This latch holds a plug-in converter in its shelf. Sizes run back from the case front, in from the case's side face, and up or down from mid-height.

- Mounting: two M2.5 threads at 41 and 47.5 back, on a seat 3.5 in. The seat ends at 38; forward of it the space is free from 1.2 to 7.2 in. It is 10 high as far as 27 back, and 15.6 high forward of that.
- It reaches out through a window 3.8 to 15 back and 14 high, into a slot in the shelf's wall that begins 5 back. The wall lies 0.5 off the case. Stand 2 to 3 out of the case.
- Inserting the module must press it in; pulling must not. Hold 20 N, the module's weight with the shelf tipped.
- A handle cam releases it. The cam turns about an upright axis 6.6 forward of the front and 5.7 in; its radius toward the latch grows from 2.3 to 5.6. An opening 8.4 high leads to it.
- Flush when released.
- 200,000 a year.

A single leaf can be spring, tooth and cam follower at once. It is stamped from half-hard stainless 301, 0.61 thick and 7 wide, and screwed down at its rear end.

Two teeth are bent outward from the leaf's edges, 13.6 across in the 14 mm window. They stand 2.5 out of the case. Their rear sides slope, so the shelf's wall presses them in during insertion. Their front faces are square with a slight undercut. A pull on them turns the leaf outward, so they hold harder; 20 N at the teeth's tips, which lie 6.3 mm further out than the leaf's root, gives about 290 MPa there.

The front end is bent inward at 50 degrees as a ski for the cam. Opening draws the teeth in about 3.2 mm, so they clear the side by 0.7. That is some 4.1 mm at the tip, and 3 x 190,000 x 0.61 x 4.1 / (2 x 38²) = 490 MPa from the lift. Half-hard strip yields at about 760 MPa; annealed 301, at under 300, would stay bent.

The model, in CadQuery:

```python
"""Catch spring.

x runs back from the case front, y inward and z up. The case's side face lies at y = 0.5, mid-height at z = 20.4.
"""

import math
import cadquery as cq

HEIGHT = 40.8
MID_Z = HEIGHT / 2
CLEAR = {2.5: 2.7, 3: 3.2}
PIVOT = cq.Vector(-6.6, 6.2)
CATCH_T, CATCH_R, CATCH_W, TOOTH_R, TOOTH_BEND = 0.61, 3.8, 7, 2.5, 85
SEAT_Y = 4
CATCH_SCREWS = (41, 47.5)
CATCH_END, ROOT_X, SKI_L = 50.5, 36, 5.8
TOOTH = [(22.5, 2.2), (29.7, 4.7), (30.7, 4.7), (30.5, 2.6)]  # (along the leaf, out from it): a ramp, a land and a face that hooks
SLOPE = 3
SKI_ANGLE = 50
CAM_BASE = 2.3


def polar(r, degrees):
    return cq.Vector(r * math.cos(math.radians(degrees)), r * math.sin(math.radians(degrees)))


ROOT = cq.Vector(ROOT_X, SEAT_Y + CATCH_T / 2)
LEAF, SKI_NORMAL = polar(1, 180 + SLOPE), polar(1, 90 - SKI_ANGLE)
SKI_ROOT = ROOT + LEAF * ((CAM_BASE + CATCH_T / 2 - (ROOT - PIVOT).dot(SKI_NORMAL)) / LEAF.dot(SKI_NORMAL))


def bent(workplane, points, thickness, radius):
    """The section of a bent strip, from the corners of its middle line."""
    points = [cq.Vector(p) for p in points]
    legs = [(b - a).normalized() for a, b in zip(points, points[1:])]

    # the ends of the straights on the middle line, each with its direction
    stations = [(points[0], legs[0])]
    for corner, before, after in zip(points[1:], legs, legs[1:]):
        setback = (radius + thickness / 2) * math.tan(before.getAngle(after) / 2)
        stations += [(corner - before * setback, before), (corner + after * setback, after)]
    stations.append((points[-1], legs[-1]))

    left = [p + cq.Vector(-d.y, d.x) * (thickness / 2) for p, d in stations]
    right = [p - cq.Vector(-d.y, d.x) * (thickness / 2) for p, d in reversed(stations)]
    section = workplane.moveTo(right[-1].x, right[-1].y)
    for side in (left, right):
        section = section.lineTo(side[0].x, side[0].y)
        for start, end in zip(side[1::2], side[2::2]):
            section = section.lineTo(start.x, start.y).tangentArcPoint((end.x, end.y), relative=False)
        section = section.lineTo(side[-1].x, side[-1].y)
    return section.close()


# bent out from the leaf's two edges; here x runs along the leaf and y outward
side, leg = CATCH_W / 2 + (TOOTH_R + CATCH_T / 2) * math.tan(math.radians(TOOTH_BEND / 2)), polar(CATCH_W, 90 - TOOTH_BEND)
tooth_profile = (
    cq.Workplane("XY")
    .polyline([(TOOTH[-1][0], -CATCH_T), *TOOTH[::-1], (TOOTH[0][0], -CATCH_T)])
    .close()
    .extrude(2 * side, both=True)
)
teeth = (
    bent(
        cq.Workplane("YZ"),
        [(leg.x, -side - leg.y), (0, -side), (0, side), (leg.x, side + leg.y)],
        CATCH_T,
        TOOTH_R,
    )
    .extrude(ROOT_X)
    .intersect(tooth_profile)
)

screw_holes = (
    cq.Workplane("XZ", origin=(0, SEAT_Y, MID_Z))
    .pushPoints([(x, 0) for x in CATCH_SCREWS])
    .circle(CLEAR[2.5] / 2)
    .extrude(2 * CATCH_T, both=True)
)
catch = (
    bent(
        cq.Workplane("XY", origin=(0, 0, MID_Z)),
        [(CATCH_END, ROOT.y), ROOT, SKI_ROOT, SKI_ROOT + polar(SKI_L, 180 - SKI_ANGLE)],
        CATCH_T,
        CATCH_R,
    )
    .extrude(CATCH_W / 2, both=True)
    .union(teeth.rotate((0, 0, 0), (0, 0, 1), 180 + SLOPE).translate((ROOT.x, ROOT.y, MID_Z)))
    .cut(screw_holes)
)

result = catch
```
